Please design the spacer that ties a vacuum interrupter's drive parts to its stem. An M6 screw runs through it and clamps the whole row with 4.2 kN.

Stations run rearward from the rear face of a spring seat. Ahead of that face lie the seat, 0.8 mm thick, and a copper angle, 4 mm thick. Both have hexagon holes, 8.5 mm across flats. A stamped yoke, 1.2 mm thick with the same hole, has its front face at 34 mm. Angle and yoke must stay in line with each other.

Between them a plastic slider, with a hexagon bore of 10.75 mm across flats, moves along your piece without turning. A spring pushes it rearward with 135 to 170 N, and it must come to rest with its back at 19 mm. It meets that stop at every drop-out.

Yearly quantity: 15,000.

The piece is a stepped pin with a through hole, wanted in thousands and loaded mainly in compression. Cold heading in low-carbon steel forms it with little waste; only the front tenon is milled. Zinc protects it.

The slider runs on a hexagon shank, 10.5 mm across flats and 19 mm long. There a 14.5 mm collar, 2.5 mm thick, stops it. A 12 mm barrel carries on to the yoke.

Hexagon tenons, 8.4 mm across flats, key both ends. The front one is 3 mm long: it passes the seat and enters the angle by 2.2 mm. The rear one is 1 mm, shorter than the yoke is thick. Neither bottoms, so the shoulders take the clamping.

Round the 6.6 mm hole the shank has 61 mm², or 68 MPa. Its shoulder presses on the seat with about 127 MPa, the highest pressure in the row.

The model, in FreeCAD:

```python
"""Sleeve. The shoulder on the spring seat lies on z = 0."""

import math

import FreeCAD as App
import Part
from FreeCAD import Vector

SCREW_HOLE = 6.6
SHANK_AF, SHANK_L, COLLAR_D, COLLAR_L, BARREL_D, BARREL_L = 10.5, 19, 14.5, 2.5, 12, 15  # sleeve, whose hexagon keys the slider
TENON_AF = 8.4
FRONT_TENON_L = 3
REAR_TENON_L = 1


def hexagon(across_flats, z=0):
    radius = across_flats / 2 / math.cos(math.pi / 6)
    points = [
        Vector(radius * math.cos(math.radians(a)), radius * math.sin(math.radians(a)), z)
        for a in range(0, 360, 60)
    ]
    return Part.Face(Part.makePolygon(points + points[:1]))


length = FRONT_TENON_L + SHANK_L + BARREL_L + REAR_TENON_L

shank = hexagon(SHANK_AF).extrude(Vector(0, 0, SHANK_L))
collar = Part.makeCylinder(COLLAR_D / 2, COLLAR_L, Vector(0, 0, SHANK_L))
barrel = Part.makeCylinder(BARREL_D / 2, BARREL_L, Vector(0, 0, SHANK_L))
tenons = hexagon(TENON_AF, -FRONT_TENON_L).extrude(Vector(0, 0, length))
hole = Part.makeCylinder(SCREW_HOLE / 2, length + 2, Vector(0, 0, -FRONT_TENON_L - 1))

sleeve = shank.multiFuse([collar, barrel, tenons]).removeSplitter()
sleeve = sleeve.cut(hole).removeSplitter()

result = sleeve
Part.show(result)
```
